This block takes oil from a grapple's rotary joint to its hoses. Datum: slewing axis and the top plate's underside; x right, y rearward, z up.

- Plate: 60 mm bore, M8 threads at (±29, ±29).
- The joint's 60 mm spindle stands on the block at z 25, just above that bore. Its 8 mm oilways lie on radius 19: grip at 15° and 195° (300 bar, 25 L/min), slewing at 75° and 255° (170 bar). O-rings are 11 x 2.5.
- Spindle bolts: M8, radius 20, at 135° and 315°. Dowels: 8 x 20 central; 5 x 16 on radius 24 at 160°.
- A second block joins at x 38: oil at (y 4.9, z -24) and (y -4.9, z -43), M8 screws at y ±16, z -33.5. The O-ring seats for this joint are in the second block, so the face at x 38 stays flat.
- Slewing hoses: G1/4, one rearward, one left.
- A cylinder swings up to z -53.4 at x -38, and 0.35 lower per millimetre rightward.

We need 250 yearly.

The block must seal 300 bar, hold threads and centre the spindle. It is milled from C45 square bar and zinc plated.

A 76 mm square, 53 deep, carries a 59.92 mm spigot that rises through the plate's bore to the spindle. The O-ring seats are 16 wide and 2 deep, and leave 2.5 mm to the spigot's chamfer.

All passages are straight drillings. The grip oilways end just below their outlets, at z -24 and -43, where cross passages lead to the joint face. The slewing ports both lie at z -22. The left one sits 3 mm off its oilway's axis. In line with it, the G1/4 thread would break into the M8 screw hole at (-29, -29).

The plate screws' heads sink 20 mm into the underside. A step 11 wide and 9 high along the lower left edge lets the cylinder pass; without it only 0.4 mm would remain there. The closest point is now about 4 mm.

The part in CadQuery (millimetres):

```python
"""Transfer block. z = 0 bears on the top plate's underside."""

from math import cos, radians, sin, tan
import cadquery as cq


def polar(radius, angle, centre=(0, 0)):
    return centre[0] + radius * cos(radians(angle)), centre[1] + radius * sin(radians(angle))


LEAD_IN = 0.5  # chamfer at seats and spigots
BODY_TOP = 550
SPINDLE_D = 60
SPINDLE_PLAY = 0.08
SPINDLE_Z = 575
OIL_D, OIL_R, OIL_ANGLES = 8, 19, (15, 195, 75, 255)
OILWAYS = [polar(OIL_R, a) for a in OIL_ANGLES]
LID_BOLTS = [polar(20, a) for a in (135, 315)]
ORING_BORE, ORING_CORD, ORING_SEAT = 11, 2.5, 2
DOWELS = [((0, 0), 8, 20), (polar(24, 160), 5, 16)]  # place, diameter, length: one centres the spindle, one clocks it
MANIFOLD_W, MANIFOLD_H, MANIFOLD_SCREW, MANIFOLD_GRIP = 76, 53, 29, 33
MANIFOLD_STEP_W, MANIFOLD_STEP_H = 11, 9  # room for the cylinder as it swings up
GRIP_SCREW_Y = 16
PORT_LEVELS, SLEW_LEVEL = (-24, -43), -22  # under the top plate: closing, opening; both slew ports
GRIP_MID = sum(PORT_LEVELS) / 2
G14 = (13.157, 1.337)
CLEAR = {6: 6.6, 8: 9, 10: 11, 12: 13.5, 20: 22}
PITCH = {6: 1, 8: 1.25, 10: 1.5, 12: 1.75, 20: 2.5}
DOWN = (0, 0, -1)
REAR = (0, 1, 0)


def drilled(at, along, d, depth, **more):
    return dict(at=tuple(at), along=tuple(along), d=d, depth=depth, **more)


def tapped(at, along, thread, depth, spare=None):
    """A tapped hole; thread is a coarse size or (diameter, pitch). The drill goes on by spare."""
    d, pitch = thread if isinstance(thread, tuple) else (thread, PITCH[thread])
    return drilled(at, along, round(d - pitch, 1), depth + (3 * pitch if spare is None else spare), tap=d, pitch=pitch, tap_depth=depth)


def hole_room(hole):
    """What drill and tap take away, with the drill's point of 118 degrees."""
    r, depth = hole["d"] / 2, hole["depth"]
    mouth = [(hole["tap"] / 2, 0), (hole["tap"] / 2, hole["tap_depth"]), (r, hole["tap_depth"])] if "tap" in hole else [(r, 0)]
    room = (
        cq.Workplane("XZ")
        .polyline([(0, 0), *mouth, (r, depth), (0, depth + r / tan(radians(59)))])
        .close()
        .revolve(360, (0, 0, 0), (0, 1, 0))
    )
    return room.val().moved(cq.Location(cq.Plane(origin=hole["at"], normal=hole["along"])))


def drill(body, holes):
    for hole in holes:
        body = body.cut(hole_room(hole))
    return body


def back(way):
    return tuple(-v for v in way)


MANIFOLD_SCREWS = [(x * MANIFOLD_SCREW, y * MANIFOLD_SCREW) for x in (-1, 1) for y in (-1, 1)]
PORT_DEEP = 12
SPIGOT_H, HALF = SPINDLE_Z - BODY_TOP, MANIFOLD_W / 2
ORING_D, HEAD_BORE_D = ORING_BORE + 2 * ORING_CORD, 14
GRIP_WAYS = [(p[1], z) for p, z in zip(OILWAYS, PORT_LEVELS)]
GRIP_SCREWS = [(side * GRIP_SCREW_Y, GRIP_MID) for side in (-1, 1)]
SLEW_PORTS = [((OILWAYS[2][0], HALF, SLEW_LEVEL), REAR), ((-HALF, OILWAYS[3][1] + 3, SLEW_LEVEL), (-1, 0, 0))]
MANIFOLD_HOLES = [*[drilled((*p, SPIGOT_H), DOWN, OIL_D, SPIGOT_H - z + 2) for p, z in zip(OILWAYS, (*PORT_LEVELS, SLEW_LEVEL, SLEW_LEVEL))],
                  *[tapped((*p, SPIGOT_H), DOWN, 8, 16) for p in LID_BOLTS],
                  *[drilled((*p, SPIGOT_H), DOWN, d + 0.1, length / 2) for p, d, length in DOWELS],
                  *[drilled((HALF, y, z), (-1, 0, 0), OIL_D - 1, round(HALF - p[0])) for p, (y, z) in zip(OILWAYS, GRIP_WAYS)],
                  *[tapped((HALF, y, z), (-1, 0, 0), 8, 16) for y, z in GRIP_SCREWS],
                  *[tapped(at, back(way), G14, PORT_DEEP, spare=2.5) for at, way in SLEW_PORTS],
                  *[drilled(at, back(way), 6, length) for (at, way), length in zip(SLEW_PORTS, (20, 33))]]

part = (
    cq.Workplane("XY")
    .rect(MANIFOLD_W, MANIFOLD_W)
    .extrude(-MANIFOLD_H)
    .faces(">Z")
    .workplane()
    .circle((SPINDLE_D - SPINDLE_PLAY) / 2)
    .extrude(SPIGOT_H)
    .faces(">Z")
    .edges()
    .chamfer(LEAD_IN)
    .faces(">Z")
    .workplane(origin=(0, 0, 0))
    .pushPoints(OILWAYS)
    .circle(ORING_D / 2)
    .cutBlind(-ORING_SEAT)
    .faces("<Z")
    .workplane(origin=(0, 0, 0))
    .pushPoints(MANIFOLD_SCREWS)
    .cboreHole(CLEAR[8], HEAD_BORE_D, MANIFOLD_H - MANIFOLD_GRIP, MANIFOLD_H)
)
step = cq.Workplane("XY").box(2 * MANIFOLD_STEP_W, MANIFOLD_W, 2 * MANIFOLD_STEP_H).translate((-HALF, 0, -MANIFOLD_H))
part = drill(part.cut(step), MANIFOLD_HOLES)

result = part
```
